Three knuckles on a kettle's spout turn on this part: one fixed in the middle, and two outer ones on a flap of under 10 g. Together they measure 18 mm from end face to end face, and their bores are 2.7 mm. The flap must swing freely under its own weight in steam and hot water, and the part must never work loose and drop into a cup. It's fitted last, on the finished spout, from the side. The workshop needs 1,000 a year and has no wish to handle tiny screws.

Free swing matters more than a close fit here, because the flap has only its own few grams to close it. A brass wire of 2.3 mm leaves 0.4 mm of play in the bores, enough for the flap to move with some scale on it.

Brass stands the steam and is soft enough to spread cold. A plain length is sawn, pushed through from the side and headed at both ends. The set heads are low domes, 3.8 mm across and 0.7 mm high; each overlaps the bore by about 0.5 mm all round, so the pin cannot pass through. The heads sit 18 mm apart, against the outer knuckles, and the pin turns with the flap. The fixed knuckle in the middle does the bearing.

The part in CadQuery (millimetres):

```python
"""Hinge pin."""

import cadquery as cq

PIN_D, PIN_HEAD_D, PIN_HEAD_H = 2.3, 3.8, 0.7
HINGE_W = 18


def dome(outline, radius, base, height):
    """Outline of a round head, from its rim to the axis."""
    ball = (radius**2 + height**2) / (2 * height)
    return outline.lineTo(radius, base).radiusArc((0, base + height), -ball)


outline = (
    cq.Workplane("XZ")
    .moveTo(0, 0)
    .lineTo(PIN_D / 2, 0)
    .lineTo(PIN_D / 2, HINGE_W / 2)
)
pin = (
    dome(outline, PIN_HEAD_D / 2, HINGE_W / 2, PIN_HEAD_H)
    .close()
    .revolve(360, (0, 0), (0, 1))
    .mirror("XY", union=True)
)

result = pin
```
